The first gear of a small servo sits on the motor's shaft and drives a plastic wheel. All heights are from the motor's front face.

- Shaft: 1 mm, plain, ending at 2.6 mm. A fixed boss round it is 0.8 mm high.
- Mating wheel: acetal, 26 teeth, module 0.3, 20 degrees, profile shift -0.4, 8.1 mm over the tips. Its axis is 5.1 mm away and its teeth lie between 1.2 and 2.2 mm.
- Reduction 3.25:1.
- 22,000 rpm; 2.7 mN m at stall, in both directions.
- Another wheel passes overhead at 3.6 mm.
- The maker needs 60,000 a year and can't grind so small a bore.

Stall torque gives only 2.7 N mm / 1.2 mm = 2.25 N at the teeth, and the mate is acetal. Hardened steel would buy nothing here, so the pinion is free-cutting brass, turned and hobbed.

The ratio asks for 8 teeth. They are shifted out by 0.4 module to match the wheel, which also reduces undercut and lifts the root to 1.89 mm. That leaves 0.45 mm of brass round the bore.

A bore of 0.985 mm makes a 0.015 mm press fit on the shaft, with no key or glue. It can be sized with a broach, so no grinding is needed.

The length is 1.6 mm, from 1.0 to 2.6 mm above the motor. It clears the fixed boss by 0.2 mm, ends flush with the shaft, and overlaps the wheel's teeth at both sides, so small height errors cost no face width.

The part in build123d (millimetres):

```python
"""Motor pinion. Its lower end is at z = 0, which is 1.0 mm above the motor's front face."""

import math
from build123d import *

MODULE = 0.3
PRESSURE, SHIFT = 20, 0.4  # pinions are shifted out and wheels in
BACKLASH = 0.008
PINION_Z = 8
LAST_PINION_Z = 10
PINION_D = 3.2
LAST_PINION_D = 3.8
STUB_D = 2.7
LAST_STUB_D = 3.3
SHAFT_PRESS = 0.015
LEAD_IN = 0.15
MOTOR_SHAFT = 1
MOTOR_PINION_LONG = 1.6


def polar(radius, angle):
    return radius * math.cos(angle), radius * math.sin(angle)


def gear_sketch(teeth, shift, tip_d, root_d=None, thin=BACKLASH):
    """Involute teeth, the first on +x."""
    pressure, pitch_r = math.radians(PRESSURE), MODULE * teeth / 2
    base_r, tip_r = pitch_r * math.cos(pressure), tip_d / 2
    root_r = root_d / 2 if root_d else pitch_r - MODULE * (1.25 - shift)
    start_r = max(base_r, root_r)
    thickness = MODULE * (math.pi / 2 + 2 * shift * math.tan(pressure)) - thin

    def half(radius):
        roll = math.acos(base_r / radius)
        return thickness / (2 * pitch_r) + math.tan(pressure) - pressure - math.tan(roll) + roll

    step = 2 * math.pi / teeth
    with BuildSketch(mode=Mode.PRIVATE) as sketch:
        with BuildLine(mode=Mode.PRIVATE) as tooth:
            for side in (-1, 1):
                flank = [polar(r, side * half(r)) for r in (start_r + (tip_r - start_r) * (k / 4) ** 1.5 for k in range(5))]
                ThreePointArc(*flank[:3])
                ThreePointArc(*flank[2:])
                if start_r > root_r:
                    Line(polar(root_r, side * half(start_r)), flank[0])
            ThreePointArc(*(polar(tip_r, side * half(tip_r)) for side in (-1, 0, 1)))
            ThreePointArc(*(polar(root_r, angle) for angle in (half(start_r), step / 2, step - half(start_r))))
        add(Face(Wire([edge.rotate(Axis.Z, 360 * k / teeth) for k in range(teeth) for edge in tooth.edges()])))
    return sketch.sketch


def turned(*corners):
    """A solid of revolution about z from (diameter, z) corners."""
    with BuildPart(mode=Mode.PRIVATE) as part:
        with BuildSketch(Plane.XZ):
            Polygon(*[(d / 2, z) for d, z in corners], align=None)
        revolve()
    return part.part


length = MOTOR_PINION_LONG
wheel_wide = 0
last = False
bore = MOTOR_SHAFT - SHAFT_PRESS

teeth, tip_d, stub_d = (LAST_PINION_Z, LAST_PINION_D, LAST_STUB_D) if last else (PINION_Z, PINION_D, STUB_D)
with BuildPart() as part:
    extrude(gear_sketch(teeth, SHIFT, tip_d), length, dir=(0, 0, 1))
    if wheel_wide:
        add(turned((stub_d - 2 * LEAD_IN, 0), (tip_d + 1, 0), (tip_d + 1, wheel_wide), (stub_d, wheel_wide), (stub_d, LEAD_IN)), mode=Mode.SUBTRACT)
    Cylinder(bore / 2, 3 * length, mode=Mode.SUBTRACT)

result = part.part
```
